Shell of a robot joint: it holds a drive along z and carries the next link on a branch along +y. Datum: where both axes cross, mm.
- Drive enters at the mouth, z −72, and seats at z −52: flange 108, body 91.9; eight M4 on 100 from 11.25°, 3 mm dowel at 270°.
- Lip seal 110 × 4, its back 6.7 inside the mouth.
- Branch ends at y 76.5. The link's spigot is 101.93 for 9.2, then 100.9 to 13.5, with an O-ring for a 101 bore. Twenty radial M4 countersunk screws 6.25 from the end, the first 9° from +x; dowel at −x, 3.5 from it. Cover band 116 outside, 0.8 thick, M2.5 screw at +x.
- Cap seam: 118 across, through (0, −3.6, 42), tilted 20°, high toward +y. Cap lip 112.8 outside, 1.2 deep, centred on a line along z at y −3.77.
- A 3 mm key marks zero at the mouth, +y.
- Three cables, 6.2 together, pass between the branch and the room beside the drive.
- Peak 204 N m. Splashes. 1,500 a year.

At 1,500 a year a metal die pays, with a sand core for the room behind the drive. A356 casts well in both. Mouth, branch and seam are then milled, and the outside is painted.

The barrel swells from 116 mm at the mouth to about 122 mm, with a 4 mm cast wall, and the branch runs into it in a smooth curve that wipes clean.

The drive's seat is 10 mm thick, which offers an M4 up to 2.5 diameters of thread. At about 5.6 kN a screw, friction holds 8 × 5.6 × 0.15 × 50 = 336 N m against 204.

The branch's bore steps from 102 to 101 mm behind the screw holes, which spares the O-ring. Its countersinks are offset by 0.1 mm to pull the spigot's shoulder home. A rebate 113.3 mm across and 1.2 mm deep locates the cap, and a notch 3.04 mm wide takes the zero key.

The model, in CadQuery:

```python
"""Large housing."""

from math import cos, pi, radians, sin, tan
import cadquery as cq

TIGHT = 0.02
LEAD = 0.4  # lead-in chamfers
PITCH = {2.5: 0.45, 4: 0.7}
CLEAR = {4: 4.5}
SUNK_HEAD = 2.24
SUNK = 0.3
DOWEL = 3
DOWEL_IN = {3: 4.5}
SLOT_WIDE, SLOT_DEEP, SLOT_LEAD, ZERO_NOTCH = 3.04, 5.5, 0.8, 1.5
NECK_DRAW = 0.1  # a large neck's countersinks lie deeper in it than the threads, so that the cones draw the shoulder tight
SEAL_STEP, SEAL_RAMP, SEAL_LAND = 0.5, 30, 1  # a neck narrows behind its holes, so that the O-ring passes them without touching
SQUEEZED = 2
JOINT_GAP = 0.5
BAND_SHEET = 0.8
GAP_SEAL_SEAT = 6.7
RING_WIDE = 13
CASE_FLANGE = 5
SEAT_DOWEL = 270


class LARGE:
    """The sizes of one drive, with the stations along its axis."""

    r, band, spigot, mouth_bore, front = 58, 13, 102, 110, 2
    count, screw, neck_screws = 8, 4, 20
    case_d, flange_pcd, seat_long = 91, 100, 10
    gland_wide = 2
    neck_d, neck = 2 * (r - BAND_SHEET), band - JOINT_GAP
    reach, seal_bore = neck + 1, spigot - 2 * SEAL_STEP
    pilot = reach - SEAL_LAND - gland_wide - 1.3
    seat_z = front + RING_WIDE + CASE_FLANGE
    seat_d = case_d + 1


SEAM_SLANT = 20
WALL = 4
DRAFT = 2


class LIP:
    """A cap's lip stands in a rebate of the housing."""

    inset, deep, play = 2.6, 1.2, 0.25


class LARGE_HOUSING:
    """The sizes of the housing; cap is the first row of its cap."""

    drive, joins = LARGE, LARGE
    mouth, belly, seam, seam_r, branch = 72, 2.5, 42, 59, 64
    cap = (SQUEEZED, 58.7, 0)


def polar(r, angle, z=0):
    return cq.Vector(r * cos(radians(angle)), r * sin(radians(angle)), z)


def turned(points):
    """A round piece through (diameter, z) corners."""
    return cq.Workplane("XZ").polyline([(d / 2, z) for d, z in points]).close().revolve(360, (0, 0, 0), (0, 1, 0)).solids().val()


def spread(count, start=0.5):
    return [360 * (k + start) / count for k in range(count)]


def on_face(r, angles, z):
    """Places on a bolt circle; their z points down, out of the face."""
    return [cq.Location(polar(r, a, z), cq.Vector(1, 0, 0), 180) for a in angles]


def on_rim(r, angles, z):
    return [
        cq.Location(cq.Vector(0, 0, 0), cq.Vector(0, 0, 1), a) * cq.Location(cq.Vector(r, 0, z), cq.Vector(0, 1, 0), 90)
        for a in angles
    ]


def drilled(places, d, depth, mouth):
    """A set of holes, as the solid to cut away; the drill's point is 0.3 diameters long."""
    hole = turned([(0, 1), *mouth, (d, -depth), (0, -depth - 0.3 * d)])
    return cq.Compound.makeCompound([hole.moved(place) for place in places])


def tapped(places, size, depth):
    d = size - PITCH[size]
    return drilled(places, d, depth + 3 * PITCH[size], [(size, 1), (size, -depth), (d, -depth)])


def countersunk(places, size, depth, sunk=SUNK):
    d, sink = CLEAR[size], SUNK_HEAD * size + 2 * sunk
    return drilled(places, d, depth, [(sink, 1), (sink, 0), (d, (d - sink) / 2)])


def dowelled(places, d):
    drill, finished, depth = d - 0.1, d - TIGHT, DOWEL_IN[d]
    return drilled(places, drill, depth + 1, [(finished, 1), (finished, -depth), (drill, -depth)])


def cut_neck(part, j, at):
    """Bores the neck, slots it for the dowel and drills it."""
    ramp = SEAL_STEP / tan(radians(SEAL_RAMP))
    bore = turned([
        (0, 0), (j.spigot + 2 * LEAD, 0), (j.spigot, -LEAD), (j.spigot, -j.pilot),
        (j.seal_bore, -j.pilot - ramp), (j.seal_bore, -j.reach - 1), (0, -j.reach - 1),
    ])
    flank = [(SLOT_WIDE / 2 + SLOT_LEAD + 1, 1), (SLOT_WIDE / 2, -SLOT_LEAD), (SLOT_WIDE / 2, -SLOT_DEEP)]
    slot = (
        cq.Workplane("YZ", origin=(-j.r - 1, 0, 0))
        .polyline(flank + [(-y, z) for y, z in reversed(flank)])
        .close()
        .extrude(10)
        .solids()
        .val()
    )
    r, middle = j.neck_d / 2, -j.neck / 2
    screws = countersunk(on_rim(r, spread(j.neck_screws), middle - NECK_DRAW), j.screw, 8)
    thread = tapped(on_rim(r, [0], middle), 2.5, 7.5)
    for tool in (bore, slot, screws, thread):
        part = part.cut(tool.moved(at))
    return part


def seam_plane(h):
    slant = radians(SEAM_SLANT)
    return cq.Plane((0, -h.seam_r * (1 - cos(slant)), h.seam), (1, 0, 0), (0, -sin(slant), cos(slant)))


def branch_end(h):
    return cq.Plane((0, h.branch + h.joins.neck, 0), (1, 0, 0), (0, 1, 0))


def barrel(h, wall=0):
    """Circles that swell from the mouth and lean over to the seam."""
    rings = []
    for k in range(7):
        s = k / 6
        lean, r = radians(SEAM_SLANT) * s * s, h.drive.r + (h.seam_r - h.drive.r) * s + 4 * h.belly * s * (1 - s)
        plane = cq.Plane((0, -r * (1 - cos(lean)), s * (h.mouth + h.seam) - h.mouth), (0, -cos(lean), -sin(lean)), (0, -sin(lean), cos(lean)))
        rings.append(cq.Wire.makeCircle(r - wall, cq.Vector(0, 0, 0), cq.Vector(0, 0, 1)).moved(cq.Location(plane)))
    return cq.Solid.makeLoft(rings)


def branch(h, body, rim, y, low, under_seam):
    """The branch: it leaves a circle at y and runs out tangent into the barrel, down to low and up to the seam."""
    count, rails = 32, []
    side = next(face for face in body.Faces() if face.geomType() != "PLANE")
    for k in range(count):
        out = cq.Vector(sin(2 * pi * k / count), 0, -cos(2 * pi * k / count))
        ray = polar(1, 90 - 82 * out.x)
        high = h.seam + h.seam_r * sin(radians(SEAM_SLANT)) * ray.y - under_seam
        z = out.z * (high - low) / 2 + out.z**2 * (high + low) / 2
        middle = cq.Vector(0, 0, z)
        inside = cq.Edge.makeLine(middle, middle + ray * (2 * h.seam_r)).intersect(body)
        foot = max((v.Center() for v in inside.Vertices()), key=lambda p: p.dot(ray))
        normal = side.normalAt(foot).normalized()
        start, end = out * rim + cq.Vector(0, y, 0), foot - normal * 0.1
        chord = end - start
        rails.append((
            start,
            start + (chord - out * (chord.dot(out) * 0.8)) * 0.45,
            end - (chord - normal * chord.dot(normal)) * 0.45,
            end,
        ))

    def ring(points):
        return cq.Wire.assembleEdges([cq.Edge.makeSpline(points, periodic=True, parameters=list(range(count + 1)))])

    rings = [
        ring([a * (1 - t) ** 3 + b * (3 * t * (1 - t) ** 2) + c * (3 * t * t * (1 - t)) + d * t**3 for a, b, c, d in rails])
        for t in (0, 0.2, 0.4, 0.6, 0.8, 1)
    ]
    root = ring([cq.Vector(0.3 * rail[0].x, -10, 0.3 * rail[0].z) for rail in rails])
    # each loft's first face is its flank
    faces = [
        cq.Face.makeFromWires(rings[0]),
        cq.Solid.makeLoft(rings).Faces()[0],
        cq.Solid.makeLoft([rings[-1], root], True).Faces()[0],
        cq.Face.makeFromWires(root),
    ]
    return cq.Solid.makeSolid(cq.Shell.makeShell(faces))


def housing_skin(h):
    body = barrel(h)
    return cq.Workplane(obj=body).union(branch(h, body, h.joins.r, h.branch, 3 - h.mouth, 1))


def housing_room(h):
    """The cored room behind the cartridge's seat"""
    j, body = h.drive, barrel(h, WALL)
    floor = j.seat_z + j.seat_long - h.mouth
    side = branch(h, body, h.joins.spigot / 2 + 0.5, h.branch - 0.5, floor + 8, WALL + 2)
    room = turned([(0, floor), (2 * j.r - 10, floor), (2 * j.r + 30, floor + 20), (2 * j.r + 30, 2 * h.seam), (0, 2 * h.seam)])
    # the sill between barrel and branch
    sill_y, sill_high = h.branch - 1.5, -floor - 0.5
    sill_block = cq.Workplane("XZ", origin=(0, sill_y, -sill_high / 2)).rect(1.44 * j.r, sill_high).extrude(h.branch / 2)
    sill = cq.Workplane("XZ", origin=(0, sill_y, 0)).circle(h.joins.spigot / 2 - 0.3).extrude(h.branch / 2).intersect(sill_block)
    return cq.Workplane(obj=body).intersect(room).union(side).union(sill)


def rebate(h):
    """The middle of the rebate's mouth, and its radius."""
    high, r, fall = h.cap
    drop = (-LIP.deep / 2 - SQUEEZED) / cos(radians(SEAM_SLANT))
    # the cap's back stands upright but for the draft
    shift = high * tan(radians(SEAM_SLANT + DRAFT)) - h.seam_r + r + fall
    place = (
        cq.Location(cq.Vector(0, 0, drop))
        * cq.Location(seam_plane(h))
        * cq.Location(cq.Vector(0, shift, high + LIP.deep / 2))
    )
    return place, h.seam_r - LIP.inset + LIP.play


h = LARGE_HOUSING

j, mouth = h.drive, -h.mouth
seat = mouth + j.seat_z
seat_end = seat + j.seat_long + 1
bores = turned([
    (0, mouth),
    (j.mouth_bore + 2 * LEAD, mouth),
    (j.mouth_bore, mouth + LEAD),
    (j.mouth_bore, mouth + GAP_SEAL_SEAT),
    (j.mouth_bore - 0.5, mouth + GAP_SEAL_SEAT),
    (j.mouth_bore - 1, mouth + GAP_SEAL_SEAT + 0.25),
    (j.mouth_bore - 1, seat),
    (j.seat_d + 2 * LEAD, seat),
    (j.seat_d, seat + LEAD),
    (j.seat_d, seat_end - LEAD),
    (j.seat_d + 2 * LEAD, seat_end),
    (0, seat_end),
])

neck = cq.Workplane(branch_end(h)).circle(h.joins.neck_d / 2).extrude(-h.joins.neck)
housing = housing_skin(h).union(neck).cut(housing_room(h)).cut(bores)
housing = cut_neck(housing, h.joins, cq.Location(branch_end(h)))

# the screws clamp the drive's flange on the housing's seat; the large size's eight keep it shut up to about 1000 N m
housing = housing.cut(tapped(on_face(j.flange_pcd / 2, spread(j.count, 0.25), seat), j.screw, j.seat_long + 1.5))
housing = housing.cut(dowelled(on_face(j.flange_pcd / 2, [SEAT_DOWEL], seat), DOWEL))

# the edge between the rebate's floor and the cored room is broken
seam, r = rebate(h)
core_r = h.seam_r - WALL
lip_seat = turned([
    (0, -LIP.deep - 2 * LEAD),
    (2 * (core_r - LEAD), -LIP.deep - 2 * LEAD),
    (2 * (core_r + LEAD), -LIP.deep),
    (2 * r, -LIP.deep),
    (2 * r, LIP.deep),
    (0, LIP.deep),
])
housing = housing.cut(lip_seat.moved(seam))

# a 3 mm key across this notch and the dowel slot in the neighbouring link's neck, which the mouth faces, sets the axis for mastering
housing = housing.cut(cq.Workplane("XY").box(SLOT_WIDE, 8, 2 * ZERO_NOTCH).translate((0, j.r - 2, mouth)))

result = housing
```
